- Turns the drive through a right angle in a narrow toy gearbox, and passes it on to a slower wheel.
- Datum: the axis of a fixed 1.5 mm steel pin, and the box's middle plane as Z 0. Bosses face the gear at Z ±3.6 mm.
- Input: an acetal pinion of 8 teeth, module 0.4, 20°, shifted +0.4, tip radius 2.14 mm. Its axis lies in Z 0 and crosses the pin's; it spans 4 to 7 mm from the pin. Ratio 3 to 1.
- Output: a wheel of 32 teeth, module 0.4, shifted −0.4, from Z −3.3 to −1.3, axis 8.0 mm away. A smaller gear on that axis, tip radius 2.14 mm, fills Z −1.3 to 3.45. Ratio 4 to 1.
- 4,000 rpm; up to 2.1 mN·m at stall. 100,000 a year.

Both ratios fix the counts: 24 crown teeth, and 8 on a pinion moulded in one piece with them. Nylon runs well against the acetal input and on a greased steel pin; the bore is 1.6 mm.

The crown's teeth lie between radii of 4.7 and 5.5 mm, and each flank follows the rack that rolls on the input pinion at that radius. The disc behind them is 11.3 mm across. A larger one soon meets the small gear next door: 8.0 − 5.65 − 2.14 leaves 0.2 mm.

A crown mesh pushes its gear away from the input, here toward +Z. The hub on that side stops only 0.05 mm short of the boss, so the teeth cannot back out of depth. The other end has 0.15 mm.

The output pinion has the same +0.4 shift against undercut, and carries 2.1 / 1.6 = 1.3 N at stall.

CAD program (CadQuery, mm):

```python
"""Crown gear. Its mesh pushes it toward +Z, against the boss there."""

import math
import cadquery as cq

DRAFT = 0.6
PIN_D = 1.5
PIN_BORE = PIN_D + 0.1
MODULE = 0.4
PINION = 8
CROWN = 24
SHIFT = 0.4
BACKLASH = 0.08
CROWN_RISE = 20
GEAR_HALF = 3.45
END_PLAY = 0.15
CROWN_TEETH, CROWN_TIPS, CROWN_ROOT, CROWN_PLAY = (4.7, 5.1, 5.5), (1.35, 1.35, 1.45), 2.3, 0.05  # radii; tips and root from the input pinion's axis


def polar(radius, angle):
    return radius * math.cos(math.radians(angle)), radius * math.sin(math.radians(angle))


def tooth_half(teeth, shift, r):
    """Half the angle that an involute tooth fills at this radius, in radians, without backlash."""
    pitch, angle = MODULE * teeth / 2, math.radians(20)
    roll = math.acos(min(pitch * math.cos(angle) / r, 1))
    return MODULE * (math.pi / 2 + 2 * shift * math.tan(angle)) / (2 * pitch) + math.tan(angle) - angle - math.tan(roll) + roll


def toothed(teeth, shift, addendum, dedendum, backlash):
    """An involute wheel's outline, a tooth on +X."""
    pitch = MODULE * teeth / 2
    base, root, tip = pitch * math.cos(math.radians(20)), pitch + MODULE * (shift - dedendum), pitch + MODULE * (shift + addendum)
    low = max(base, root + 0.05)
    flank = [(r, math.degrees(tooth_half(teeth, shift, r) - backlash / (2 * pitch))) for r in (low, (low + tip) / 2, tip)]
    outline = cq.Workplane("XY").moveTo(*polar(root, -flank[0][1]))
    for k in range(teeth):
        rise, fall = ([polar(r, 360 * k / teeth + way * a) for r, a in flank] for way in (-1, 1))
        outline = (
            outline.lineTo(*rise[0])
            .threePointArc(rise[1], rise[2])
            .lineTo(*fall[2])
            .threePointArc(fall[1], fall[0])
            .lineTo(*polar(root, 360 * k / teeth + flank[0][1]))
        )
        if k < teeth - 1:
            outline = outline.lineTo(*polar(root, 360 * (k + 1) / teeth - flank[0][1]))
    return outline.close()


def pinion_teeth(z0, z1):
    return toothed(PINION, SHIFT, 0.95, 1.4, 0).extrude(z1 - z0).translate((0, 0, z0))


def crown_section(r, tip):
    """A crown tooth at this radius: the rack that rolls on the input pinion there."""
    rolling = r * PINION / CROWN
    slope = math.tan(math.acos(MODULE * PINION / 2 * math.cos(math.radians(20)) / rolling))
    half = rolling * (math.pi / PINION - tooth_half(PINION, SHIFT, rolling)) - BACKLASH / 2
    knee = rolling + 0.2
    side = [(half + (tip - rolling) * slope, tip), (half + 0.2 * slope, knee), (half + 0.2 * slope + (CROWN_ROOT + 0.1 - knee) * 0.25, CROWN_ROOT + 0.1)]
    points = [(r, y, z) for y, z in side] + [(r, -y, z) for y, z in side[::-1]]
    return cq.Wire.makePolygon([cq.Vector(*p) for p in points], close=True)


root_plane = cq.Workplane("XY", origin=(0, 0, CROWN_ROOT))
plate = root_plane.circle(CROWN_TEETH[-1] + 0.15).extrude(GEAR_HALF - 0.15 - CROWN_ROOT, taper=DRAFT)
boss = root_plane.circle(3.4 / 2).extrude(GEAR_HALF + END_PLAY - CROWN_PLAY - CROWN_ROOT)

tooth = cq.Solid.makeLoft([crown_section(r, tip) for r, tip in zip(CROWN_TEETH, CROWN_TIPS)], True)
crown = cq.Workplane("XY").polarArray(0, 0, 360, CROWN).eachpoint(lambda loc: tooth.moved(loc))

result = (
    plate.union(boss)
    .union(crown)
    .union(pinion_teeth(-GEAR_HALF, CROWN_ROOT + 0.1).rotate((0, 0, 0), (0, 0, 1), -CROWN_RISE))
    .cut(cq.Workplane("XY").cylinder(20, PIN_BORE / 2))
)
```
